This lever presses a 4 mm welding wire against its feed roll. Origin: the feed roll's axis on the feeder plate's face; x right, y up. The lever lies on that face.

It turns on a 10 mm shoulder screw at (−50, −42), whose shoulder is 25 mm long and also takes a 4 mm spacer. It carries a ball-bearing roll of 30 mm on an M10 screw at (−35, 0), in front of the lever. A spring of 17 mm outside diameter pushes it to the right with 240 N at y = 37.5, round a level M8 screw at mid-thickness that passes through the lever. The spring's seat is at x = −54. The wire needs about 450 N.

Neighbours: a wire guide to the right of x = −30 from y = 25 up, a straightener above y = 62, the torch's holder below y = −60, and the roll's 22 mm shaft collar. The swing is 4 degrees. 40 a year.

The positions already give the force: the spring acts 79.5 mm above the pivot and the roll 42 mm, so the wire gets 240 × 79.5 / 42 = 454 N. The lever only has to join three points and keep clear.

I cut it from 20 mm aluminium plate. With the 4 mm spacer that leaves 1 mm of float on the 25 mm shoulder. The thickness comes from the spring screw: its 11 mm cross hole leaves 4.5 mm of metal on each side, and the extra width round an M8 lets the lever swing.

The upper limb is 18 mm wide and ends at x = −36, 6 mm from the guide. Its left side is a flat seat for the spring. The bottom ends at y = −54, clear of the holder. Bending in the limb is only a few MPa, so holes and threads set the sizes. The pivot is reamed to 10.02 mm, and the roll's M10 thread goes right through.

The part in FreeCAD (millimetres):

```python
"""Pressure arm."""

import FreeCAD as App
import Part
from FreeCAD import Vector

LEFT = Vector(-1, 0, 0)
UP = Vector(0, 0, 1)
CLEAR = {4: 4.5, 5: 5.5, 6: 6.6, 8: 9, 10: 11, 12: 13.5, 16: 17.5}
FEED_ROLL_D = 40
IDLER_D = 30
LEVER_T = 20
WIRE_X_AT = -FEED_ROLL_D / 2
PRESS_PIVOT = (-50, -42)
PRESS_ROLL = (WIRE_X_AT - IDLER_D / 2, 0)
PRESS_SCREW_Y = 37.5
PRESS_SEAT_X = -54
PIVOT_HOLE = 10.02


def bored(shape, d, depth, place, up=UP):
    """The shape with a hole that starts at place and goes down, against up."""
    return shape.cut(Part.makeCylinder(d / 2, depth, Vector(*place), -up))


points = [(-62, -54), (-38, -54), (-22, -10), (-22, 10), (-36, 22), (-36, 52), (PRESS_SEAT_X, 52), (PRESS_SEAT_X, 22), (-62, -20)]
outline = Part.makePolygon([Vector(x, y, 0) for x, y in points + points[:1]])
arm = Part.Face(outline).extrude(Vector(0, 0, LEVER_T))
arm = arm.makeFillet(3, [e for e in arm.Edges if e.BoundBox.ZLength > LEVER_T / 2])
arm = bored(arm, PIVOT_HOLE, LEVER_T, (*PRESS_PIVOT, LEVER_T))
arm = bored(arm, 10, LEVER_T, (*PRESS_ROLL, LEVER_T))
arm = bored(arm, CLEAR[10], 18, (PRESS_SEAT_X, PRESS_SCREW_Y, LEVER_T / 2), LEFT)

result = arm
Part.show(result)
```
